The longer link of a laser's mirror arm needs its tube: 120 a year. A beam runs down the middle and must have 17 mm clear.

Both ends enter round sockets, 24.5 mm across and 26 mm deep, and stay there for good. The datum is the floor of the first socket; the floor of the second is 644 mm away. The two sockets must end up on one axis, because any lean moves the beam. A clip with a 25.1 mm bore slides over the tube between them.

The rest of the arm hangs on the far end with about 7 N. Under that load the slope there should stay below 2 mrad, reckoned over the full length. Someone may also lean on the arm, which together with its weight puts 39 N m into the tube at the mouth of the first socket. It is white, in view, and wiped with disinfectant.

Slope decides the wall, not strength. With 6.8 N on the end of a 25 mm aluminium tube, FL²/2EI gives 2.7 mrad for a 1.5 mm wall and 1.6 mrad for 3 mm. I take 3 mm, which leaves a 19 mm bore round the 17 mm beam. The 25 mm outside would suit the clip if it stayed bare.

The stock is drawn 6061-T6 tube, straightened and sawn a little longer than the finished 644 mm. Drawn tube isn't round or straight enough for the sockets, so both ends are turned to 24.48 mm on one axis. That leaves 0.02 mm of play for the adhesive. The turned length is 26.5 mm, a little more than the socket's depth, so the faced end meets the floor and sets the link's length.

A short taper leads back to full size and avoids a sharp step where the bending is greatest. There 39 N m gives 39 000/918 = 42 MPa. The tube is painted white, with the ends masked for bonding. About 0.06 mm of paint brings the outside to 25.12 mm, 0.02 mm more than the clip's 25.1 mm bore, which won't slide on. I'm asking the clip's designer to open it to 25.3 mm, which leaves 0.18 mm of play over the paint. That is simpler than turning the tube down over its whole length, so the tube stays at 25 mm.

The model, in CadQuery:

```python
"""Upper tube."""

import cadquery as cq

LEAD_IN = 0.3
SLIP = 0.02
UPPER_ARM = 762
JOINT_GAP = 0.5
ELBOW_LEG_IN = 45.5
BIG_LEG_OUT = 27
UPPER_D = 25
UPPER_WALL = 3
TUBE_GRIP = 26
TUBE_REGISTER = 0.5
CONE_L = 62
ELBOW_SLEEVE = (28, 35)

UPPER_START = BIG_LEG_OUT + CONE_L - TUBE_GRIP
UPPER_L = UPPER_ARM - UPPER_START - (ELBOW_LEG_IN + JOINT_GAP + ELBOW_SLEEVE[1] - TUBE_GRIP)
d = UPPER_D
wall = UPPER_WALL
length = UPPER_L

bore, pilot, step = d - 2 * wall, d - TUBE_REGISTER - SLIP, TUBE_GRIP + JOINT_GAP
half = [
    (bore / 2, 0),
    (pilot / 2 - LEAD_IN, 0),
    (pilot / 2, LEAD_IN),
    (pilot / 2, step),
    (d / 2, step + 0.5),
]
tube = (
    cq.Workplane("XZ")
    .polyline(half + [(r, length - z) for r, z in half[::-1]])
    .close()
    .revolve(360, (0, 0, 0), (0, 1, 0))
)

result = tube
```
